This part carries a removable probe on a gas pipe. Heights are from the pipe's axis.

Pipe: 304, 57 x 3.5 mm. Its opening is a cone about the probe's axis, 40 mm across at height 28.5 and widening upward at 30° a side. Join it there permanently, flush with the bore and without a crevice.

Probe: its foot, 44 mm across, rests at height 62. Below that it has a pilot of 17.9 x 6 mm, then a 14 mm rod down into the gas. Four M5 screws on a 35 mm circle, the first in line with the pipe, reach 7.8 mm below the seat. A 3 x 8 mm dowel on the same circle, at 45°, must stand 3 mm proud. The seal is an O-ring, 20.3 x 2.6 mm, wanting about 20% squeeze.

Loads: 24 bar, and 350 N sideways 281 mm above the axis. Gas reaches 220 °C. 2,000 a year.

The lower end has to replace a piece of a curved pipe wall, which would be slow to mill from bar. So this is an investment casting in 304, bored and tapped afterwards.

Its saddle has the pipe's own curves inside and out and a conical edge 3.5 mm thick. It centres itself in the opening and can be butt welded right through. A 4 mm fillet leads up into a 28 mm waist. With the 16 mm port inside, the pull gives 350 x 252 / 1,925 mm³ = 46 MPa there.

Above, the body widens to 44 mm to hold the screws. The bore is 18 mm for the pilot and narrows to 16 mm, 1 mm clear round the rod. The seal lies in a recess 25.6 mm across and 2.05 mm deep: 21% squeeze, with an outer wall to back it against pressure. Threads run 9.5 mm deep. The dowel's 3 mm hole is 5.5 mm deep, for 5 mm of dowel.

The part in build123d (millimetres):

```python
"""Boss."""

from math import radians, tan
from build123d import *

PITCH = {3: 0.5, 4: 0.7, 5: 0.8, 18: 1.5, 20: 1.5, 24: 1.5, 90: 2}
PIPE_D = 57
PIPE_WALL = 3.5
FLANGE_D = 165
AXIS_Z = FLANGE_D / 2
BOSS_D, BOSS_TOP, BOSS_CUP, WAIST_D, WAIST_Z, SADDLE_R = 44, 62, 45, 28, 35, 4
SADDLE_D, SADDLE_BEVEL = 40, 30  # the saddle is let into the pipe's wall, and butt welded right through it
SCREW_CIRCLE = 35
SCREWS = 4
SCREW_DEPTH = 9.5
DOWEL_D = 3
DOWEL_IN = 5
DOWEL_AT = Rot(0, 0, 180 / SCREWS) * Pos(SCREW_CIRCLE / 2, 0)
PORT_D = 16
PILOT_D = 18
PILOT_L = 6
RECESS_D = 25.6
RECESS_H = 2.05
BOSS_IN = [(RECESS_D / 2, BOSS_TOP), (RECESS_D / 2, BOSS_TOP - RECESS_H), (PILOT_D / 2, BOSS_TOP - RECESS_H),
           (PILOT_D / 2, BOSS_TOP - PILOT_L - 3), (PORT_D / 2, BOSS_TOP - PILOT_L - 3)]


def revolved(*outline):
    """An outline of (radius, height) turned about z; a third number rounds that corner."""
    with BuildPart() as p:
        with BuildSketch(Plane.XZ) as s:
            Polygon(*[corner[:2] for corner in outline], align=None)
            for r, z, radius in (corner for corner in outline if len(corner) == 3):
                fillet(s.vertices().sort_by_distance((r, z))[0], radius)
        revolve(axis=Axis.Z)
    return p.part


def tapped(d, depth):
    """A blind thread toward -z, its core drilled three pitches deeper."""
    core, end = (d - PITCH[d]) / 2, -depth - 3 * PITCH[d]
    return revolved((0, 1), (d / 2, 1), (d / 2, -depth), (core, -depth), (core, end), (0, end))


def saddle_cone():
    """The opening in the pipe's crown, in which the saddle centres itself."""
    return revolved((0, 0), *[(SADDLE_D / 2 + (z - PIPE_D / 2) * tan(radians(SADDLE_BEVEL)), z) for z in (0, AXIS_Z)], (0, AXIS_Z))


def boss_casting(top):
    """A necked cup that blends into a saddle, which takes the place of a piece of the pipe's wall."""
    with BuildPart() as p:
        add(revolved((0, 0), (WAIST_D / 2, 0), (WAIST_D / 2, WAIST_Z, 3), (BOSS_D / 2, BOSS_CUP, 3), (BOSS_D / 2, top), (0, top)))
        Cylinder(PIPE_D / 2, 2 * BOSS_D, rotation=(0, 90, 0))
        fillet(p.edges(Select.NEW), SADDLE_R)
        Cylinder(PIPE_D / 2 - PIPE_WALL, 2 * BOSS_D, rotation=(0, 90, 0), mode=Mode.SUBTRACT)
        add(saddle_cone(), mode=Mode.INTERSECT)
    return p.part


with BuildPart() as p:
    add(boss_casting(BOSS_TOP))
    add(revolved((0, BOSS_TOP), *BOSS_IN, (PORT_D / 2, 0), (0, 0)), mode=Mode.SUBTRACT)
    with Locations((0, 0, BOSS_TOP)), PolarLocations(SCREW_CIRCLE / 2, SCREWS):
        add(tapped(5, SCREW_DEPTH), mode=Mode.SUBTRACT)
    with Locations(DOWEL_AT * Pos(0, 0, BOSS_TOP)):
        CounterBoreHole(DOWEL_D / 2 - 0.1, DOWEL_D / 2, DOWEL_IN + 0.5, DOWEL_IN + 1.5)

result = p.part
```
